- Holds a stepper motor so that its pinion can swing into a rack and stay there under spring pressure.
- Datum: motor axis; x along the rack, y toward it.
- Motor: pilot 38.1, four fixing holes on a 47.14 square, body 56.4 square.
- Pinion: module 1, pitch radius 10.
- The carrier plate has two shouldered pivots, diameter 7.94 and 4.9 long under the head, at (-45, 10) and (45, 0).
- A coil spring, 7.6 inside, pushes toward the rack with 30 N at x = 58. Its near end is at y = -12.
- Drive force: 95 N running, 170 N peak. In one of the two places the motor's weight, 12 N, pulls out of mesh.
- The pinion must swing clear of the teeth for fitting.
- 600 a year.

One pivot has to be the hinge and the other only a keeper. The pivot at y = 10 lies on the pitch line, so drive force passes through it and can't turn the plate; it gets a reamed 8 mm hole. The other gets a slot that allows 3 degrees outward. At 45 mm from the hinge that moves the pinion 2.4 mm, past the 2 mm overlap of the teeth.

The spring acts 103 mm from the hinge, so 30 N becomes 69 N at the pinion. With 20-degree teeth that holds about 190 N of drive, or 155 N where the motor's weight pulls away: enough for running, not for the full peak there. That is 15 N short of 170 N, so the spring's designer is asked for one that pushes with 35 N at the same fitted length, still 7.6 mm inside: it gives 80 N at the pinion and, less the weight, holds about 187 N. The plate's edge and tongue take either spring.

The outline is a 60 mm square with two arms 24 mm wide, laser-cut from 5 mm steel. A tongue 5 mm wide enters the spring. Both faces are ground to 4.8 mm, which leaves 0.1 mm under the pivots' heads, so the plate swings without rocking. The motor's holes are tapped M4.

The model, in FreeCAD:

```python
"""Motor plate."""

import FreeCAD as App
import Part
from FreeCAD import Vector

BOTH = (-1, 1)


def grid(half_x, half_y, x=0, y=0):
    return [(x + i * half_x, y + j * half_y) for i in BOTH for j in BOTH]


MODULE = 1
PINION_TEETH = 20
PINION_R = PINION_TEETH * MODULE / 2
NEMA_PILOT = 38.1
NEMA_HOLES = grid(23.57, 23.57)
SWING_T = 4.8
SWING_SIDE = 60
SWING_ARM = 24
SWING_ENDS = (-57, 68)
SWING_PIVOTS = [(-45, PINION_R), (45, 0)]  # the first lies on the pitch line, so the driving force can't lever the pinion out
SWING_ANGLE = 3
SWING_SPARE = 1.2
SWING_BORE, SWING_SLOT = NEMA_PILOT + 0.3, 8.6
PIVOT_D = 7.94
PIVOT_BORE = 8
SPRING_X = 58
TONGUE_W = 5
TONGUE_L = 7
UP = Vector(0, 0, 1)


def round_corners(shape, radius):
    """Fillet the upright edges."""
    return shape.makeFillet(radius, [e for e in shape.Edges if e.BoundBox.ZLength > SWING_T / 2])


def hole(x, y, radius):
    return Part.makeCylinder(radius, SWING_T + 2, Vector(x, y, -1))


pivot, keeper = [Vector(x, y, 0) for x, y in SWING_PIVOTS]
start, end = [pivot + App.Rotation(UP, angle).multVec(keeper - pivot) for angle in (-SWING_SPARE, SWING_ANGLE)]

plate = Part.makeBox(SWING_SIDE, SWING_SIDE, SWING_T, Vector(-SWING_SIDE / 2, -SWING_SIDE / 2, 0))
arms = [
    Part.makeBox(abs(reach), SWING_ARM, SWING_T, Vector(min(reach, 0), y - SWING_ARM / 2, 0))
    for reach, (_, y) in zip(SWING_ENDS, SWING_PIVOTS)
]
plate = round_corners(plate.multiFuse(arms).removeSplitter(), 3)

tongue = Part.makeBox(TONGUE_W, 2 * TONGUE_L, SWING_T, Vector(SPRING_X - TONGUE_W / 2, -SWING_ARM / 2 - TONGUE_L, 0))
plate = plate.fuse(round_corners(tongue, 1.5)).removeSplitter()

travel = (end - start).Length
along = (end - start) * (1 / travel)
middle = (start + end) * 0.5
half = along * ((PIVOT_D + travel - SWING_SLOT) / 2)
a, b = middle - half, middle + half
tip = along * (SWING_SLOT / 2)
side = UP.cross(tip)
slot = Part.Wire([
    Part.LineSegment(a - side, b - side).toShape(),
    Part.Arc(b - side, b + tip, b + side).toShape(),
    Part.LineSegment(b + side, a + side).toShape(),
    Part.Arc(a + side, a - tip, a - side).toShape(),
])
slot = Part.Face(slot).extrude(Vector(0, 0, SWING_T + 2))
slot.translate(Vector(0, 0, -1))

cuts = [hole(0, 0, SWING_BORE / 2), slot, hole(pivot.x, pivot.y, PIVOT_BORE / 2)]
cuts += [hole(x, y, 2) for x, y in NEMA_HOLES]
for tool in cuts:
    plate = plate.cut(tool)

result = plate
Part.show(result)
```
